We need a graduated ring behind the hand wheels of a milling machine's table and cross screws, so that an operator can position to 0.02 mm when the readout is off. Both screws advance 4 mm a turn.

The ring sits on a plain sleeve 34 mm in diameter that turns with the screw. Measured back from the wheel's seat, it has 24 mm before a fixed nose of 56 mm diameter on the table screw, and 25 mm before a flat housing on the cross screw; it is read against these. The operator must be able to set it to zero anywhere and lock it there. Hands, coolant and oil are on it all day. Two go on each machine, 400 a year.

A turn of 4 mm in steps of 0.02 mm means 200 lines. At 56 mm diameter, flush with the fixed nose, they stand π × 56 / 200 = 0.88 mm apart: fine, but readable. Every fifth line is 7 mm long and marks 0.1 mm; the others are 4 mm. They start at the edge beside the nose and are cut as vees 0.15 mm deep, so they last longer than print.

The 40 long lines are all alike, so without figures nobody could tell, once the ring has turned, which one was zero. Every tenth line therefore has its figure, from 0 to 3.8 mm in steps of 0.2 mm, engraved 3 mm high in the 7 mm between the long lines and the screw's hole. The figures stand 8.8 mm apart and are at most 4.5 mm wide. They are upright for someone at the wheel, and rise as it turns clockwise. Their floor is flat, 0.25 mm deep in the middle, which leaves 0.16 mm at the ends, where the ring curves away.

The ring also needs a fixed line to be read against. I ask the designers of the nose and the housing for one each, 7 mm long, at the top beside the ring's edge: along the nose, and straight up the housing's flat face. It must be no wider than the ring's own lines, 0.3 mm, because a line of 0.9 mm would cover a whole division. Both pieces are painted, and paint would fill so fine a line, so it is cut after painting, 0.3 mm deep, and filled in black.

The ring is turned from C45 bar, engraved and chromed against coolant. It is 23.3 mm long, which leaves 0.2 mm to the wheel's seat and 0.5 mm to the nose, so it rubs on neither.

The bore is 0.05 mm over the sleeve, free enough to turn by hand. One M5 set screw locks it. The wall is 11 mm thick, so a short screw sinks below the surface. I place it 7 mm from the wheel's seat, well clear of the lines.

The part in build123d (millimetres):

```python
"""Dial."""

from functools import cache
from build123d import *

X, Y, Z = Vector(1, 0, 0), Vector(0, 1, 0), Vector(0, 0, 1)
ADD = Mode.ADD
CUT = Mode.SUBTRACT
RUN = 0.05
TICK = 0.15
TICK_LENGTHS = (7, 4)
DIVISION = 0.02
SCREW_PITCH = 4
DIAL_D = 56
DIAL_L = 23.5
DIAL_TICKS = (DIAL_D, -DIAL_L, round(SCREW_PITCH / DIVISION))
FIGURE, FIGURE_DEEP, FIGURE_Z = (3, 0.3, 0.75), 0.25, -13  # height, stroke and spacing; depth; midway between the long lines and the screw's hole
# The strokes of each sign, from corner to corner: 0 and 1 are at its foot, 2 and 3 at half height, 4 and 5 at its top
STROKES = {"0": "01 15 54 40", "1": "04", "2": "45 53 32 20 01", "3": "45 51 10 23", "4": "42 23 51", "6": "54 40 01 13 32", "8": "01 15 54 40 23", ".": "00"}


def at(point=(0, 0, 0), way=Z, turn=0):
    """A place whose z points along way, turned about it."""
    way = Vector(way).normalized()
    side = Y if abs(way.X) > 0.99 else X
    return Plane(Vector(point), x_dir=side - way * side.dot(way), z_dir=way).location * Rot(0, 0, turn)


def outline(points, r=0):
    with BuildSketch() as sketch:
        Polygon(*points, align=None)
        if r:
            fillet(sketch.vertices(), r)
    return sketch.sketch


def rod(point, way, d, length, mode=ADD):
    with Locations(at(point, way) * Pos(0, 0, length / 2)):
        Cylinder(d / 2, length, mode=mode)


def turned(profile, place=Location(), mode=ADD):
    """An outline of (radius, z), revolved about the place's z."""
    revolve(place * (Plane.XZ * outline(profile)), Axis(place.position, Plane(place).z_dir), mode=mode)


def stepped(start, *steps, bore=0, lead=0.5, place=Location(), mode=ADD):
    """Diameters, each up to its z, with a chamfer at both ends."""
    ends = [start, *(z for _, z in steps)]
    points = list(dict.fromkeys(p for (d, z), low in zip(steps, ends) for p in ((d / 2, low), (d / 2, z))))
    if lead:
        (r0, z0), (r1, z1) = points[0], points[-1]
        points = [(r0 - lead, z0), (r0, z0 + lead), *points[1:-1], (r1, z1 - lead), (r1 - lead, z1)]
    turned([(bore / 2, start), *points, (bore / 2, ends[-1])], place, mode)


def tick_lines(d, z, count, way=1, arc=360, place=Location()):
    """The lines of a dial, from its edge at z: where each begins, and its length. Each fifth is longer."""
    lengths = [TICK_LENGTHS[k % 5 > 0] for k in range(count + (arc < 360))]
    return [(place * Rot(0, 0, arc * k / count) * Pos(d / 2, 0, z + min(0, way * length)), length) for k, length in enumerate(lengths)]


def tick_outline(deep):
    return [(-deep, 0), (deep, -2 * deep), (deep, 2 * deep)]


def ticks(*sizes, deep=TICK, **more):
    vee = outline(tick_outline(deep)).face()
    add([place * Solid.extrude(vee, Z * length) for place, length in tick_lines(*sizes, **more)], mode=CUT, clean=False)


def figure(number):
    """A number in straight strokes, about its middle."""
    high, wide, gap = FIGURE
    step, x, strokes = (high - wide) / 2, 0, []
    for sign in number:
        strokes += [[(x + int(c) % 2 * step, (int(c) // 2 - 1) * step) for c in stroke] for stroke in STROKES[sign].split()]
        x += gap + step * (sign not in ".1")
    with BuildSketch() as sketch:
        for (u0, v0), (u1, v1) in strokes:
            with Locations(((u0 + u1 + gap - x) / 2, (v0 + v1) / 2)):
                Rectangle(abs(u1 - u0) + wide, abs(v1 - v0) + wide)
    return sketch.sketch


def figures(d, z, count):
    """The figure of each tenth line, upright from the wheel; they rise as the wheel turns clockwise."""
    place = at((d / 2 - FIGURE_DEEP, 0, z), X, 180)
    add([Rot(0, 0, 360 * k / count) * place * Solid.extrude(face, Z * (2 * FIGURE_DEEP))
         for k in range(0, count, 10) for face in figure(f"{k * DIVISION:g}").faces()], mode=CUT, clean=False)


@cache
def make_dial():
    with BuildPart() as dial:
        stepped(-DIAL_L, (DIAL_D, -0.2), bore=34 + RUN)
        rod(Z * -7, X, 5, 30, CUT)
        ticks(*DIAL_TICKS)
        figures(DIAL_D, FIGURE_Z, DIAL_TICKS[2])
    return dial.part


result = make_dial()
```
